Two service switches sit behind an opening in a robot's painted skirt. Design the lid: it must open without a tool, stay shut while driving, and look like part of the skirt.

Measure from the middle of the opening's lower edge, up along the skirt. The opening is 104 wide and 54 high, with corner radii of 5 below and 18 above. The skirt is 4 mm thick. A flat panel lies parallel to it, its face 4.5 mm behind the skirt's outer face. Two magnets, 6 × 2.5 mm, lie flush in that panel, 43 mm to each side and 23 mm up; matching ones are available. The panel also has a pocket 6 mm deep and 106 wide, from 2 below the lower edge to 14 above it. The switches stay behind the panel's face. Indoor use, finger forces only, 60 a year.

The lid is a loose plate with no load but a finger, so I print it in ABS, then sand and paint it. It is 4.5 mm thick: it lies on the panel and ends flush with the skirt. Gaps are 0.5 mm at the sides and foot and 1 mm at the top.

Magnets in 6.2 mm pockets hold it, with 2 mm of plastic left in front of them. There are two ways to open it. Pressing the foot pushes it into the panel's pocket; the lid tips over the pocket's upper edge and its top comes out. Or a nail goes into the notch at the foot, 92 mm wide and 3 mm high, and hooks behind a lip that is undercut by 2 mm.

It is printed on its outer face, so the pockets and the undercut all open upward and need no support.

The part in OpenSCAD (millimetres):

```openscad
// Hatch. y runs up along the skirt, with the opening's lower edge at y = 264.25;
// z = 0 is the face that lies on the panel, and z points out.

$fn = 96;
eps = 0.01;

SEAM = 1;
SKIRT_WALL = 4;
SKIRT_TAPER = 2.5;
PORT_W = 104;
PORT_R = 18;
ROUTER_R = 5;  // the opening's lower corners keep a cutter's radius, and the lid follows them
HATCH_Z = [264, 318];
SERVICE_GAP = 0.5;
HATCH_MAGNET_X = 43;
MAGNET = [6, 2.5];
FINGER_SLOT = [92, 4];
FINGER_LIP = [2, 8];
SKIRT_LEAN = tan(SKIRT_TAPER);

// How far up the skirt's leaning face a height lies.
function on_slope(z) = z * norm([1, SKIRT_LEAN]);

HATCH_MID = on_slope((HATCH_Z[0] + HATCH_Z[1]) / 2);

low = on_slope(HATCH_Z[0]) + SEAM / 2;
high = on_slope(HATCH_Z[1]) - SEAM;
thickness = SKIRT_WALL + SERVICE_GAP;

module port(width, low, high, low_r, high_r) {
    hull()
        for (side = [-1, 1]) {
            translate([side * (width / 2 - low_r), low + low_r]) circle(low_r);
            translate([side * (width / 2 - high_r), high - high_r]) circle(high_r);
        }
}

module hatch() {
    difference() {
        linear_extrude(thickness)
            port(PORT_W - SEAM, low, high, ROUTER_R, PORT_R);

        // finger slot, through the lower edge
        translate([-FINGER_SLOT[0] / 2, low - FINGER_SLOT[1] * 5 / 4, -eps])
            cube([FINGER_SLOT[0], 2 * FINGER_SLOT[1], thickness + 2 * eps]);

        // room for the fingertips behind the lip
        translate([-FINGER_SLOT[0] / 2, low, -eps])
            cube([FINGER_SLOT[0], FINGER_SLOT[1] + FINGER_LIP[1], FINGER_LIP[0] + eps]);

        // magnet pockets
        for (x = [-HATCH_MAGNET_X, HATCH_MAGNET_X])
            translate([x, HATCH_MID - 4, -eps])
                cylinder(d = MAGNET[0] + 0.2, h = MAGNET[1] + eps);
    }
}

hatch();
```
